Design the large middle gear of an open steering train in a classroom robot car. It turns only about 100 degrees, on a fixed 3 mm brass pin, dry.

Heights are from the plate under it. A ten-tooth pinion drives it from 18.5 away, and it drives a 40-tooth gear 26 away. Both have module 0.5, 20 degrees and a profile shift of +0.3; the 40-tooth gear lies at 2.8 to 4.8. A wheel of 8.35 radius, on the pinion's axis, reaches under our gear with its top at 2.3. A 5 mm spacer on the pin starts at height 5.

The gear must also carry an M2 screw, pointing down at radius 10.5, that ends the travel in a slot of the plate. When someone forces the wheels, the pinion's teeth push with up to 8.4 N. We need 3,000 a year.

The centre distances settle the teeth: 18.5 and 26 at module 0.5 give 64 for this gear. Its shift is -0.3, so that it meshes with both neighbours at their standard distances.

It is moulded in acetal, which runs dry on brass, and is 2 thick, level with the 40-tooth gear. That leaves 0.5 above the wheel which reaches under it.

A thin disc 32.7 across would wobble on a bore only 2 long. So a hub 5.5 across goes down 2.7, to 0.1 above the plate, and makes the bore 4.7 long, of which 4.3 guides the gear between the lead-ins. With 0.1 of play on the pin, the rim can dip by about 0.1 / 4.3 x 16.35 = 0.38. With the hub's 0.1 down to the plate that is at most 0.48, just less than the 0.5 available. The spacer above leaves 0.2.

A 2.1 hole at radius 10.5 takes the stop screw. It lies in line with a tooth, so the gear's position at the stop is known when the train is meshed.

The model, in build123d:

```python
"""Idler gear. z = 0 is the underside of its toothed disc, 2.8 above the plate; the hub goes down from there."""

import math
from build123d import *

PLAY = 0.1
LEAD_IN = 0.2
SHAFT_D = 2
RUN_BORE = SHAFT_D + PLAY
PLATE_T, THIN_T = 3, 2
DECK_Z = 33
MID_POST_H = 12
COLLAR_Z = DECK_Z - MID_POST_H - PLATE_T
COLLAR_TOP = COLLAR_Z + PLATE_T
MODULE, PRESSURE_ANGLE, SHIFT, BACKLASH = 0.5, 20, 0.3, 0.1
IDLER_TEETH = 64
STEER_GEAR_T = 2
STRAP_SPACER_H = 3
STRAP_Z = COLLAR_TOP + STRAP_SPACER_H
STRAP_TOP = STRAP_Z + THIN_T
STEER_GEAR_Z = 28.8
IDLER_HUB_D = 5.5
STOP_R = 10.5
IDLER_PIN_D = 3
ON_BASE = (Align.CENTER, Align.CENTER, Align.MIN)


def polar(r, degrees):
    return r * math.cos(math.radians(degrees)), r * math.sin(math.radians(degrees))


def facing_up(face):
    return face if face.normal_at().Z > 0 else -face


def gear_outline(teeth, shift):
    """An involute spur gear with a tooth on +x."""
    alpha, pitch_r = math.radians(PRESSURE_ANGLE), MODULE * teeth / 2
    base_r, tip_r, root_r = pitch_r * math.cos(alpha), pitch_r + MODULE * (1 + shift), pitch_r - MODULE * (1.25 - shift)
    thickness = MODULE * (math.pi / 2 + 2 * shift * math.tan(alpha)) - BACKLASH / 2

    def half_angle(r):
        roll = math.acos(min(base_r / r, 1))
        return math.degrees(thickness / 2 / pitch_r + math.tan(alpha) - alpha - math.tan(roll) + roll)

    foot_r, step = max(base_r, root_r), 360 / teeth
    flank = (foot_r, (foot_r + tip_r) / 2, tip_r)
    edges = []
    for a in (k * step for k in range(teeth)):
        for side in (-1, 1):
            edges.append(Edge.make_three_point_arc(*(polar(r, a + side * half_angle(r)) for r in flank)))
            if foot_r > root_r:
                edges.append(Edge.make_line(*(polar(r, a + side * half_angle(foot_r)) for r in (root_r, foot_r))))
        edges.append(Edge.make_three_point_arc(*(polar(tip_r, a + side * half_angle(tip_r)) for side in (-1, 0, 1))))
        edges.append(Edge.make_three_point_arc(*(polar(root_r, a + b) for b in (half_angle(foot_r), step / 2, step - half_angle(foot_r)))))
    return facing_up(Face(Wire(edges)))


def bore(d, z0, z1, lead=LEAD_IN):
    """The room of a bore along z, with a lead-in at both mouths."""
    with BuildPart(mode=Mode.PRIVATE) as room:
        with BuildSketch(Plane.XZ):
            Polygon((0, z0), (d / 2 + lead, z0), (d / 2, z0 + lead), (d / 2, z1 - lead), (d / 2 + lead, z1), (0, z1), align=None)
        revolve(axis=Axis.Z)
    return room.part


IDLER_HUB_L = STEER_GEAR_Z - STRAP_TOP - 0.1

with BuildPart() as gear:
    extrude(gear_outline(IDLER_TEETH, -SHIFT), STEER_GEAR_T)
    with BuildSketch():  # the hub, down to 0.1 above the plate
        Circle(IDLER_HUB_D / 2)
    extrude(amount=-IDLER_HUB_L, taper=1)
    add(bore(IDLER_PIN_D + PLAY, -IDLER_HUB_L, STEER_GEAR_T), mode=Mode.SUBTRACT)
    with Locations((STOP_R, 0)):
        Cylinder(RUN_BORE / 2, STEER_GEAR_T, align=ON_BASE, mode=Mode.SUBTRACT)

result = gear.part
```
